On top of a robotic mower, out in sun and rain, this housing covers the key board, guides a large stop button and frames six keys. Positions run from the button's axis (forward, sideways) and from the board's upper face. The tray round it is 67 mm long and 88 mm wide, with its floor at -5.6 mm; screws of 2.9 mm come up through it at (-12, ±21) and (18, ±20). Keys of 18 x 8, 14 x 8 and 9 x 16 mm stand at (-6, ±35), (15, ±33.5) and (32, ±10), on a rubber mat whose top is at 16.4 mm. The board has a 12 mm hole on the button's axis for the guide. A kerb on the tray's floor, under the board's rim, keeps rain in a gutter with six drains. The button measures 44 x 56 mm, has a 7 mm stem, travels 1.7 mm and presses a switch at (13, 0) with a 3.2 mm finger. It may be hit with 150 N, also on a corner. 30,000 a year.

ASA keeps its colour and strength in sunlight, and the many posts and openings call for injection moulding. The walls are 2 mm; round the button's well they go down to 1.5 mm.

A button pushed on its corner tends to jam. The guide is therefore a tube 27.2 mm long, standing through the floor of the button's well. With the push at most 35 mm off the axis, the stem slides as long as friction stays below 27.2 / (2 x 35) = 0.39. The tube's top comes just under the button's cap at the end of the travel and backs it against the 150 N.

The well runs out through the rear edge, so rain drains away. A collar 4 mm high round the finger's hole keeps the rest from the switch.

The well's sides run on along the button's own, to rear corners of its outline at (-30, ±28.8), which leaves a gap of 0.5 mm along the sides. With those corners at (-30, ±28), only as wide as the button, the sides would close in toward the rear and overlap the button's hem by 0.1 mm on each side, and the button would bind. The well's wall follows the same outline and so keeps its 1.5 mm as far as the rear edge; rounded off behind the button, it would thin to about 1 mm there.

Four posts stand on the board and take the screws from below, which clamps pod, board and tray together. The key openings are 0.3 mm larger all round than the keys. The outer wall ends 1 mm above the tray's floor, so water passes under it.

The model, in build123d:

```python
"""Control pod. x runs forward and z up; the brief's datum, the button's axis at the board's upper face, lies at (40, 0, 248.6)."""

import math
from build123d import *

SMALL_PILOT = 2.3
POD = [(15, 0), (16, 24), (22, 44), (66, 42), (82, 16), (82, 0)]  # half of its outline
POD_TOP, POD_WALL = 267, 2
TRAY_Z, PANEL_Z = 243, 247  # floor of the surround's tray, underside of the panel board
POD_SEAMS = [((45.5, 24), (45.5, 46)), ((62, 19), (77, 29))]  # grooves between the keys, on each side
BUTTON = [(17, 0), (19, 28), (63, 24), (63, 0)]
BUTTON_TOP = 275
BUTTON_X = 40
BUTTON_FLOOR = 262  # of its well in the pod
BUTTON_GUIDE, GUIDE_D, STEM_D = (244, 271.2), 11, 7  # its guide, long enough for a push on a corner, whose top backs the cap at the end of the travel; the guide and the stem across
KEYS = [(34, 35, 18, 8), (55, 33.5, 14, 8), (72, 10, 9, 16)]  # x, y on each side, length, width
POD_SCREWS = [(28, 21), (58, 20)]  # on each side
PLUNGER_X = 53  # where the button's finger meets the stop switch
BOARD = 1.6


def tan(degrees):
    return math.tan(math.radians(degrees))


def pin(at, z0, z1, d0, d1=None, draft=0.6):
    """A drafted round from z0 to z1: d0 across at z0, and narrowing toward z1 unless d1 is given."""
    d1 = d0 - 2 * abs(z1 - z0) * tan(draft) if d1 is None else d1
    plane = Plane((*at[:2], z0), z_dir=(0, 0, 1 if z1 > z0 else -1))
    return Solid.make_cylinder(d0 / 2, abs(z1 - z0), plane) if d0 == d1 else Solid.make_cone(d0 / 2, d1 / 2, abs(z1 - z0), plane)


def pilot_hole(at, mouth, end, d):
    """A drafted hole for a thread-forming screw, d across half way in."""
    return pin(at, mouth, end, d + abs(end - mouth) * tan(0.6))


def pairs(places):
    return [(x, side * y, *rest) for x, y, *rest in places for side in (-1, 1)]


def grown(points, by):
    """A closed polygon with each side moved outward."""
    points = [Vector(*p) for p in points]
    turn = math.copysign(1, sum(p.cross(q).Z for p, q in zip(points, points[1:] + points[:1])))
    normals = [(q - p).normalized().cross(Vector(0, 0, turn)) for p, q in zip(points, points[1:] + points[:1])]
    return [tuple(p + (m + n) * (by / (1 + m.dot(n))))[:2] for p, m, n in zip(points, normals[-1:] + normals, normals)]


def outline(points, by=0, radius=0):
    """A polygon as a face, grown by so much, with round corners."""
    face = Face(Wire.make_polygon(grown(points, by)))
    return face.fillet_2d(radius + by, face.vertices()) if radius else face


def prism(points, z0, z1, draft=1, by=0, radius=0, plane=Plane.XY):
    """A polygon, grown by so much at z0, that narrows with its draft toward z1."""
    ends = ((z0, by), (z1, by - abs(z1 - z0) * tan(draft)))
    return Solid.make_loft([plane.offset(z) * outline(points, b, radius).outer_wire() for z, b in ends], ruled=True)


def oblong(x0, x1, y0, y1):
    return [(x0, y0), (x1, y0), (x1, y1), (x0, y1)]


def whole(half):
    """An outline from its half, without the two points on the middle."""
    return [*half[1:-1], *((x, -y) for x, y in half[-2:0:-1])]


def rib(a, b, z0, z1, root, draft=0.6):
    """A rib from a to b that stands on z0."""
    a, b = Vector(*tuple(a)[:2]), Vector(*tuple(b)[:2])
    across = (b - a).normalized().cross(Vector(0, 0, root / 2))
    return prism([tuple(p)[:2] for p in (a - across, b - across, b + across, a + across)], z0, z1, draft)


POD_POSTS = pairs(POD_SCREWS)
KEY_SPOTS = pairs(KEYS)
PANEL_TOP = PANEL_Z + BOARD
POD_FOOT = TRAY_Z + 1  # its wall hangs over the board and the kerb


def key_shape(key):
    x, y, long, wide = key
    return oblong(x - long / 2, x + long / 2, y - wide / 2, y + wide / 2)


under = POD_TOP - POD_WALL
well = [(x - 9 * (x < BUTTON_X), y + math.copysign(0.8, y) * (x < BUTTON_X)) for x, y in whole(BUTTON)]  # the button's outline, its sides run on through the rear edge
with BuildPart() as pod:
    add(prism(whole(POD), POD_FOOT, POD_TOP, 1, radius=4))
    chamfer(pod.edges().group_by(Axis.Z)[-1], 1.2)
    add(prism(whole(POD), POD_FOOT - 1, under, 1, by=-POD_WALL, radius=4), mode=Mode.SUBTRACT)
    add(prism(well, BUTTON_FLOOR - POD_WALL, under + 1, -1, by=2, radius=3) & prism(whole(POD), 250, 270, 0, by=-1, radius=4))
    add(prism(well, BUTTON_FLOOR, POD_TOP + 1, -1, by=0.5, radius=3), mode=Mode.SUBTRACT)  # the button's well
    add([pin((BUTTON_X, 0), BUTTON_FLOOR - 1, z, GUIDE_D) for z in BUTTON_GUIDE])  # guides the button
    add(pin((PLUNGER_X, 0), BUTTON_FLOOR - 1, BUTTON_FLOOR + 4, 7.2))  # keeps rain from the finger's hole
    add([pin(p, BUTTON_FLOOR - 1, PANEL_TOP, 6.2) for p in POD_POSTS])
    add([pilot_hole(p, PANEL_TOP - 1, BUTTON_FLOOR - 1.6, SMALL_PILOT) for p in POD_POSTS], mode=Mode.SUBTRACT)
    add(pin((BUTTON_X, 0), BUTTON_TOP - 1, BUTTON_GUIDE[0] - 1, STEM_D + 0.3), mode=Mode.SUBTRACT)
    add(pin((PLUNGER_X, 0), BUTTON_FLOOR + 5, BUTTON_FLOOR - 4, 4.3), mode=Mode.SUBTRACT)
    add([prism(key_shape(k), under - 0.5, POD_TOP + 1, -3, by=0.3, radius=2) for k in KEY_SPOTS], mode=Mode.SUBTRACT)
    land = prism(whole(POD), POD_TOP - 9, POD_TOP - 0.5, 1, by=-0.75, radius=4)
    add([rib((a[0], s * a[1]), (b[0], s * b[1]), POD_TOP + 1, POD_TOP - 8, 1.3, 1).cut(land) for a, b in POD_SEAMS for s in (-1, 1)], mode=Mode.SUBTRACT)

result = pod.part
```
